An inflatable boat floor, 240 mm thick and held at 0.5 bar, with a relief valve that opens at 0.6 bar when the sun heats it, is closed round its edge by two rim bands of coated cloth that meet edge to edge at mid-height; we need the outer closure of that seam, 150 a year. Seen from above, the floor measures 4,110 by 1,678 mm with corners of radius 130. A notch 768 mm wide runs 672 mm in from the stern, with 12 mm radii inside and 8 mm at its mouth. The bands stand upright for 30 mm either side of the seam before they curve away, and for 110 mm in the notch. The floor is then bonded between two walls 1,680 mm apart, and a plywood box 766 mm wide is bonded into the notch. A second closure inside shares the load. Salt water and sun reach the seam.

At the relief valve's 0.6 bar the seam has to carry 0.06 MPa × 120 mm = 7.2 N/mm all the way round, notch included, so I make one closed loop that follows the whole edge, about 12.7 m long.

It is 60 mm wide, the full upright part of the two bands at the outer edge. That gives 30 mm of bond on each, and none of it climbs on to the curve, where a flat strip would pucker. Shared with the inner closure, the bond sees 7.2/60 = 0.12 MPa; alone it would see 0.24 MPa.

One ply of coated cloth, 1 mm thick, fills the 1 mm left on each side between floor and walls, and between notch and box. The same strip is therefore the bonding face for both.

A strip is cut from the roll, laid hot round a form so that it takes the tight corners of the notch, and welded into a loop.

The model, in CadQuery:

```python
"""Floor tape."""

import cadquery as cq

SIDES = (-1, 1)  # port, starboard
CLOTH = 2
TAPE = 1  # one ply: seam tapes, angle strips and patches
GAP = 1680  # between the walls
SPAN = GAP / 2 - TAPE
PLY = 18
WELL_HALF = 365  # inside the motor well
WELL_FRONT = 1500
NOTCH_HALF = WELL_HALF + PLY + TAPE
NOTCH_CORNER = 12
FLOOR_FRONT, FLOOR_AFT, FLOOR_CORNER = -1950, 2160, 130
NOTCH = [(WELL_FRONT - NOTCH_CORNER, side * NOTCH_HALF, NOTCH_CORNER) for side in SIDES]


def oblong(x0, x1, half, radius):
    return [(x0, -half, radius), (x1, -half, radius), (x1, half, radius), (x0, half, radius)]


FLOOR = oblong(FLOOR_FRONT, FLOOR_AFT, SPAN, FLOOR_CORNER)
thick, radius, cut_radius = 240, 88, 8

rim_height = thick / 2 - CLOTH
seam_half = rim_height - radius

# The line that a slab's seam tape follows.
mouth = [(FLOOR_AFT, side * NOTCH_HALF, cut_radius) for side in SIDES]
seam_corners = [*FLOOR[:2], mouth[0], *NOTCH, mouth[1], *FLOOR[2:]]

core = (
    cq.Workplane("XY")
    .polyline([c[:2] for c in seam_corners])
    .close()
    .extrude(seam_half, both=True)
)
for x, y, corner_radius in seam_corners:
    core = core.edges(cq.selectors.NearestToPointSelector((x, y, 0))).fillet(corner_radius)

# one ply around the outside of the seam line, open above and below
tape = core.faces("|Z").shell(TAPE)

result = tape
```
